- Joins a gripper to a robot's tool flange.
- Datum: the flange's face, ISO 9409-1-40-4-M6: four M6 on a 40 mm circle, a 25 mm recess, and a 6 mm dowel 20 mm from the centre.
- The gripper's head is a block of 64 × 86 mm whose back lies 41 mm from the datum. Its four M6 screws stand at ±22 and ±33 mm and reach 11 mm in.
- A coil spring, 22 mm across, stands on this part 15 mm from the datum and pushes back on it with 205 to 320 N.
- Gripper and work weigh about 7 kg, centred some 190 mm from the datum. Allow three times their weight.
- Coolant mist.
- One per robot: 1,500 a year.

Every gram here counts against the robot's payload, so the adapter is aluminium. It is round and is turned from 6061 bar, then drilled on the mill.

A 25 mm spigot centres it in the flange, and a reamed 6 mm hole takes the dowel. The disc is 108 mm wide and steps down to 96 mm next to the head, which still leaves 5 mm of metal outside the head's screws.

The flange screws sit at the bottom of 11 mm holes, 30 mm deep. That leaves 11 mm under their heads, so an M6 × 20 reaches 9 mm into the flange. The load makes 7 × 9.81 × 3 × 0.19 = 39 N m, or about 0.7 kN on each of two screws 28 mm from the others.

In the middle, a 24 mm hole guides the spring's end. The head's screws get M6 threads 14 mm deep.

CAD program (build123d, mm):

```python
"""Tool adapter. Z points toward the gripper; the datum, the flange's face, lies at z = 85 (FLANGE_X)."""

import math
from collections import namedtuple
from build123d import *

FLANGE_X = 85
SLIP = 0.04
LEAD_IN = 0.5
PITCH = {3: 0.5, 4: 0.7, 5: 0.8, 6: 1, 8: 1.25, 10: 1.5, 12: 1.75, 16: 2}  # ISO 261, coarse
CLEAR = {3: 3.4, 4: 4.5, 5: 5.5, 6: 6.6, 8: 9, 10: 11, 12: 13.5, 16: 18}  # ISO 273
CENTRE = [(0, 0)]
CUT = Mode.SUBTRACT


def polar(radius, angle, centre=(0, 0)):
    return centre[0] + radius * math.cos(math.radians(angle)), centre[1] + radius * math.sin(math.radians(angle))


def ring(pcd, count, start=0, centre=(0, 0)):
    return [polar(pcd / 2, start + 360 * k / count, centre) for k in range(count)]


def grid(first, second):
    return [(a, b) for a in first for b in second]


def swung(places, angle, centre=(0, 0)):
    """Spots or circles turned about the origin, then moved to a centre."""
    c, s = polar(1, angle)
    return [(centre[0] + a * c - b * s, centre[1] + a * s + b * c, *rest) for a, b, *rest in places]


def point(side, spot, level):
    """A spot is (y, z) across X, (x, z) across Y and (x, y) across Z; the level lies along that axis. An angle is the side +X, turned about Z; a rotation is +Z, turned by it."""
    a, b = spot
    if isinstance(side, Location):
        return (side * Pos(a, b, level)).position
    if not isinstance(side, str):
        return Vector(*swung([(level, a)], side)[0], b)
    return Vector({"X": (level, a, b), "Y": (a, level, b), "Z": (a, b, level)}[side[-1]])


def way(side):
    return point(side, (0, 0), -1 if side in ("-X", "-Y", "-Z") else 1)


def rising(side):
    """The way in which a side's levels grow."""
    return point(side, (0, 0), 1)


def plane(side, spot=(0, 0), level=0):
    return Plane(point(side, spot, level), point(side, (1, 0), 0), way(side))


def on(side, spot=(0, 0), level=0):
    """The place of a piece whose Z points to that side."""
    return plane(side, spot, level).location


def arcs(circles):
    """Start, middle and end of each arc of a taut band round circles (a, b, r), counter-clockwise; a negative radius is a hollow."""
    normals = []
    for (a, b, r), (c, d, s) in zip(circles, circles[1:] + circles[:1]):
        normals.append(math.degrees(math.atan2(d - b, c - a) - math.acos((r - s) / math.hypot(c - a, d - b))))
    found = []
    for (a, b, r), start, end in zip(circles, normals[-1:] + normals, normals):
        turn = (end - start) % 360 if r > 0 else -((start - end) % 360)
        found.append([polar(r, start + turn * part, (a, b)) for part in (0, 0.5, 1)])
    return found


def band(axis, circles, level):
    """The face inside that band, across an axis."""
    if len(circles) == 1:
        return Face(Wire.make_circle(circles[0][2], plane(axis, circles[0][:2], level)))
    corners = [[point(axis, p, level) for p in arc] for arc in arcs(circles)]
    edges = []
    for arc, following in zip(corners, corners[1:] + corners[:1]):
        if (arc[0] - arc[2]).length > 1e-6:
            edges.append(Edge.make_three_point_arc(*arc))
        edges.append(Edge.make_line(arc[2], following[0]))
    return Face(Wire(edges))


def pad(axis, circles, start, end, mode=Mode.ADD):
    extrude(band(axis, circles, start), end - start, dir=rising(axis), mode=mode)


def spun(axis, profile, spot=(0, 0), mode=Mode.ADD):
    """A revolve of a closed profile of (radius, level) or (radius, level, fillet)."""
    wire = Wire.make_polygon([point(axis, (spot[0] + p[0], spot[1]), p[1]) for p in profile])
    section = Face(wire)
    for r, level, *radius in profile:
        if radius:
            corner = section.vertices().sort_by_distance(point(axis, (spot[0] + r, spot[1]), level))[0]
            section = section.fillet_2d(radius[0], [corner])
    revolve(section, Axis(point(axis, spot, 0), way(axis)), mode=mode)


Cut = namedtuple("Cut", "kind name where d top floor cored pitch", defaults=[0])


def drilled(name, spots, d, top, floor):
    return Cut("drill", name, spots, d, top, floor, 0)


def reamed(name, spots, d, top, floor):
    return Cut("ream", name, spots, d, top, floor, 0)


def sunk(name, spots, d, top, floor):
    """A flat-bottomed counterbore."""
    return Cut("sink", name, spots, d, top, floor, 0)


def tapped(name, spots, d, top, floor, pitch=None):
    return Cut("tap", name, spots, d, top, floor, 0, pitch or PITCH[d])


def pilot_hole(cut):
    """Diameter and full depth of the drilled hole under a cut."""
    depth = abs(cut.top - cut.floor)
    if cut.kind == "tap":
        return round(cut.d - cut.pitch, 1), depth + 3 * cut.pitch
    return round(cut.d, 1) - 0.15 if cut.kind == "ream" else cut.d, depth


def hole_tool(cut):
    """What a round cut takes away, from z = 0 downward."""
    r, depth = cut.d / 2, abs(cut.top - cut.floor)
    wall = [(r + LEAD_IN, 0), (r, -LEAD_IN), (r, -depth)] if cut.kind == "seat" else [(r, 0), (r, -depth)]
    tip = -depth
    if cut.kind in ("drill", "tap", "ream"):
        core, deep = pilot_hole(cut)
        wall += [(core / 2, -depth), (core / 2, -deep)] if deep > depth else []
        tip = -deep - core / 2 * math.tan(math.radians(20))
    return Solid.revolve(Face(Wire.make_polygon([(x, 0, z) for x, z in [(0, 0), *wall, (0, tip)]])), 360, Axis.Z)


def machine(cuts):
    """Takes the cuts of each side from the piece that is being built."""
    for side, listed in cuts.items():
        for cut in listed:
            if cut.kind in ("face", "pocket"):
                pad(side, cut.where, cut.top, cut.floor, CUT)
            elif cut.kind == "spigot":
                lead = math.copysign(LEAD_IN, cut.floor - cut.top)
                spun(side, [(cut.d / 2 - LEAD_IN, cut.top), (cut.d / 2, cut.top + lead), (cut.d / 2, cut.floor), (cut.cored / 2, cut.floor), (cut.cored / 2, cut.top)], mode=CUT)
            elif cut.kind == "chamfer":
                start, end = (point(side, spot, cut.top) for spot in cut.where)
                corners = [Plane(start, way(side), end - start).from_local_coords(p) for p in ring(2 * abs(cut.top - cut.floor), 4)]
                add(Solid.extrude(Face(Wire.make_polygon(corners)), end - start), mode=CUT)
            else:
                tool = hole_tool(cut)
                add([on(side, spot, cut.top) * tool for spot in cut.where], mode=CUT, clean=False)


def contour(steps, sign=1):
    """The (radius, z) corners of steps [z, d, z, d, ... z] with a lead-in on each edge; sign -1 for a bore."""
    levels, sizes, found = steps[::2], steps[1::2], []
    for k, d in enumerate(sizes):
        for end, inward in ((levels[k], 1), (levels[k + 1], -1)):
            beyond = sizes[:k] if inward > 0 else sizes[k + 1:]
            proud = d and all(size and sign * (d - size) > 2.5 * LEAD_IN for size in beyond)
            found += [(d / 2 - sign * LEAD_IN, end), (d / 2, end + inward * LEAD_IN)][::inward] if proud else [(d / 2, end)]
    return found


def stepped(outside, inside=None):
    """A turned shape along Z."""
    spun("Z", contour(outside) + contour(inside or [outside[0], 0, outside[-1]], -1)[::-1])


TOOL_SPOTS = ring(40, 4, 45)
TOOL_DOWEL = [(0, 20)]
ADAPTER_END = 126
HEAD_SPOTS = grid((-22, 22), (-33, 33))
SPRING_SEAT = 100
SPRING_BORE = 24
TOOL_ADAPTER_STEPS = [80, 25 - SLIP, FLANGE_X, 108, 108, 96, ADAPTER_END]
TOOL_ADAPTER_CUTS = {"+Z": [sunk("screw heads", TOOL_SPOTS, 11, ADAPTER_END, 96), drilled("screw holes", TOOL_SPOTS, CLEAR[6], 96, FLANGE_X - 1), tapped("head screws", HEAD_SPOTS, 6, ADAPTER_END, ADAPTER_END - 14),
                            sunk("spring seat", CENTRE, SPRING_BORE, ADAPTER_END, SPRING_SEAT)],
                     "-Z": [reamed("dowel", TOOL_DOWEL, 6, FLANGE_X, FLANGE_X + 9)]}
outside = TOOL_ADAPTER_STEPS
inside = None
cuts = TOOL_ADAPTER_CUTS

with BuildPart() as piece:
    stepped(outside, inside)
    machine(cuts or {})

result = piece.part
```
